- Underside of a toy robot's wheeled boot. It closes the boot and holds the gearbox up against ribs inside.
- Datum: z from the floor, y rearward from the ankle, x from the boot's middle, mm.
- Boot: underside at z 14, y -62 to 25, x ±25. Screw posts at (±18, -30.4) and (±6.5, 20.6).
- Gearbox: between x 2.6 and 12.6 its underside is at z 3.1, with a belly down to 1.6 from about y 1 to 14.5. It must not shift sideways.
- Wheels, 5.5 wide, middles at x ±15.55: radius 10 about y 8, z 10; radius 8 about y -43.5, z 8.
- Left and right feet have identical interfaces.
- Load: 60 N horizontally at the bottom edge.
- Smooth floors; 400,000 pieces a year.

I make it a shallow ABS tray that opens upward, so one straight-opening mould design gives rim, wells and windows. The plan is symmetrical and the gearbox sits alike in both feet, so the same piece fits left and right.

The floor is 1.5 thick, from z 1.6 to 3.1. Its upper face meets the gearbox's underside, and the belly drops into a window that runs into the rear wheel window at +x. Its edges stop the box lengthwise and toward -x. Two ribs farther forward, with 0.1 of play at each side, hold it both ways there, and are this tray's only stop toward +x.

That isn't enough to keep the box from shifting sideways. The ribs are 6 long and their draft leaves 0.065 of play at each side by the floor, so the box can turn between them and swing its drive axle, 39 behind, by 39 x 0.13 / 6 = 0.8 toward +x. That is more than the 0.7 beside a wheel, and only the clamping resists it. A third rib of the same size must be added against the box's +x side, with its middle at x 13.35, y -6. It clears the tyre by 1 and cuts the swing to about 0.1.

Four wheel windows, 6.9 wide, leave 0.7 at each side of a wheel. The rear ones are 16.1 long and the front ones 14.1, which follows from the two radii with 0.6 of clearance.

Four screws pull the tray up and clamp the gearbox. A 60 N push through their middle is 15 N of shear on each; sideways at the toe, 53.6 from that middle, it is up to 43 N on a front one. It acts 12.4 below the joint, which adds about 10 N of pull. On the 1.6 thick seat 43 N is 43 / (2.3 x 1.6) = 12 MPa, which ABS bears. Ground clearance is 1.6, enough for smooth floors only. A shallow groove down the toe continues the boot's seam.

The part in CadQuery (millimetres):

```python
"""Sole."""

import math
import cadquery as cq

WALL = 1.6
SKIN_DRAFT = 1.5
DRAFT = 0.7
SEAM = 0.04  # the screw bosses stand this far above the rim, so that they close first
LINE_W, LINE_DEPTH, LINE_DRAFT = 0.5, 0.4, 0.5  # panel lines
REACH = 36  # bosses and ribs are drawn this long and end in the wall
CLEAR_R = 1.25
WELL_R, BOSS_R = 2.4, 3.7
SOLE_Z, SOLE_TOP, SOLE_WALL = 1.6, 14, 1.5
BOOT_PLAN = (-62, 25, -25, 25, 0.98, 1, 0.7)
SOLE = [(SOLE_Z, -58.5, 24.3, -22.3, 22.3, *BOOT_PLAN[4:]), (6, -61.3, 24.8, -24.5, 24.5, *BOOT_PLAN[4:]), (SOLE_TOP, *BOOT_PLAN),
        (16, -62.15, 25.1, -25.1, 25.1, *BOOT_PLAN[4:])]
SOLE_SCREWS = [(-18, -30.4), (18, -30.4), (-6.5, 20.6), (6.5, 20.6)]
DRIVE_AXLE, IDLER_AXLE = (8, 10), (-43.5, 8)
BOX_BACK = 2.6
BOX_X = 12.6
GEARBOX_FRONT = 1.2
WHEEL_R, WHEEL_W, WHEEL_X, TYRE_R = 8, 5.5, 12.8, 10


def slope(degrees):
    return math.tan(math.radians(degrees))


def slab(centre, width, height, start, end, draft=DRAFT, radius=0):
    """A rectangle lofted from start to end; it widens by the draft on the way."""
    grow = abs(end - start) * slope(draft)
    near = cq.Sketch().rect(width, height)
    far = cq.Sketch().rect(width + 2 * grow, height + 2 * grow)
    if radius:
        near = near.vertices().fillet(radius)
        far = far.vertices().fillet(radius + grow)
    return (
        cq.Workplane("XY")
        .placeSketch(near, far.moved(cq.Location(cq.Vector(0, 0, end - start))))
        .loft(ruled=True)
        .translate((centre[0], centre[1], start))
    )


def turned(centre, profile):
    """A profile of (radius, z) revolved about an upright axis through centre."""
    return cq.Workplane("XZ").polyline(profile).close().revolve(360, (0, 0), (0, 1)).translate((*centre, 0))


def arch(poles, steps=10):
    """A smooth spline along two cubic curves that meet midway between the inner poles."""
    middle = (poles[2] + poles[3]) * 0.5
    points = [poles[0]]
    for p, q, r, s in ((*poles[:3], middle), (middle, *poles[3:])):
        for i in range(1, steps + 1):
            t = i / steps
            points.append(p * (1 - t) ** 3 + q * (3 * t * (1 - t) ** 2) + r * (3 * t * t * (1 - t)) + s * t ** 3)
    return cq.Edge.makeSpline(
        points,
        tangents=[(poles[1] - poles[0]) * 6, (poles[5] - poles[4]) * 6],
        parameters=[i / (2 * steps) for i in range(2 * steps + 1)],
        scale=False,
    )


def section(z, u0, u1, v0, v1, k0, k1, crown):
    """Two smooth arches that meet in the parting plane and lean away from it by the draft."""
    top, edges = u0 + (u1 - u0) * crown, []
    for high in (v0, v1):
        a, b = u0 + slope(SKIN_DRAFT) * k0 * abs(high), u1 - slope(SKIN_DRAFT) * k1 * abs(high)
        poles = [(u0, 0), (a, k0 * high), (top + k0 * (a - top), high), (top + k1 * (b - top), high), (b, k1 * high), (u1, 0)]
        edges.append(arch([cq.Vector(v, u, z) for u, v in poles[::1 if high > 0 else -1]]))
    return cq.Wire.assembleEdges(edges)


def even(rows, count):
    """Rows at even steps, on curves that pass through the given ones and never overshoot them."""
    steps = [math.hypot(b[0] - a[0], max(abs(v - u) for u, v in zip(a[1:5], b[1:5]))) for a, b in zip(rows, rows[1:])]
    rates = [[(v - u) / h for u, v in zip(a, b)] for a, b, h in zip(rows, rows[1:], steps)]
    slopes = [rates[0], *([2 * p * q / (p + q) if p * q > 0 else 0 for p, q in zip(a, b)] for a, b in zip(rates, rates[1:])), rates[-1]]
    out = []
    for i in range(count):
        s, k = i * sum(steps) / (count - 1), 0
        while k < len(steps) - 1 and s > steps[k]:
            s, k = s - steps[k], k + 1
        t, h = s / steps[k], steps[k]
        out.append([(1 + 2 * t) * (1 - t) ** 2 * a + t * (1 - t) ** 2 * h * p + t * t * (3 - 2 * t) * b + t * t * (t - 1) * h * q
                    for a, b, p, q in zip(rows[k], rows[k + 1], slopes[k], slopes[k + 1])])
    return out


def sculpt(rows, inset=0, count=8):
    """A smooth solid through rows. With inset it is the room that a ball of that radius leaves inside."""
    if inset:
        fine = even(rows, 600)
        rows = []
        for row in even([r for r in fine if fine[0][0] + inset <= r[0] <= fine[-1][0] - inset], 40):
            near = [(r, math.sqrt(inset ** 2 - (r[0] - row[0]) ** 2)) for r in fine if abs(r[0] - row[0]) < inset]
            rows.append([row[0], *(s * max(s * r[i] + d for r, d in near) for i, s in zip(range(1, 5), (1, -1, 1, -1))), *row[5:]])
    return cq.Workplane(obj=cq.Solid.makeLoft([section(*r) for r in even(rows, count)]))


# A tray under the boot
seam = slab((0, BOOT_PLAN[0]), LINE_W - 0.2, 6, SOLE_TOP + 1, 0, LINE_DRAFT)  # it carries the boot's seam down the toe
outside = sculpt(SOLE).cut(seam.cut(sculpt(SOLE, LINE_DEPTH)))

# The room and all that lies beyond the rim, less the ribs
hollow = (
    cq.Workplane("XY", origin=(0, 0, SOLE_TOP))
    .box(400, 400, 100, centered=(True, True, False))
    .union(sculpt(SOLE, SOLE_WALL))
)
windows = []  # cuts that open away from the parting

# Bosses that take the screws' heads
end = SOLE_TOP + SEAM
seat = end - WALL
for spot in SOLE_SCREWS:
    hollow = hollow.cut(turned(spot, [(0, end), (BOSS_R, end), (BOSS_R + (end + REACH) * slope(DRAFT), -REACH), (0, -REACH)]))
    windows.append(turned(spot, [(0, end + 0.3), (CLEAR_R, end + 0.3), (CLEAR_R, seat), (WELL_R, seat),
                                 (WELL_R + REACH * slope(DRAFT), seat - REACH), (0, seat - REACH)]))

# Wheel openings
for (y, z), radius in ((DRIVE_AXLE, TYRE_R), (IDLER_AXLE, WHEEL_R)):
    chord = 2 * math.sqrt((radius + 0.6) ** 2 - (z - SOLE_Z - SOLE_WALL) ** 2)
    for s in (-1, 1):
        windows.append(slab((s * (WHEEL_X + WHEEL_W / 2), y), WHEEL_W + 1.4, chord, SOLE_Z + SOLE_WALL + 0.5, 0, 1, 0.8))

# The gearbox's belly
x0, x1, y0, y1 = BOX_BACK - 0.1, BOX_X + 1, GEARBOX_FRONT - 0.1, 14.6
windows.append(slab(((x0 + x1) / 2, (y0 + y1) / 2), x1 - x0, y1 - y0, SOLE_Z + SOLE_WALL + 0.5, 0, 1))  # it stops the gearbox lengthwise and toward -x; two ribs hold both its sides in front only
for x in (BOX_BACK - 0.75, BOX_X + 0.75):
    hollow = hollow.cut(slab((x, -31), 1.3, 6, 6, SOLE_Z + 0.5))

result = outside.cut(hollow)
for window in windows:
    result = result.cut(window)
```
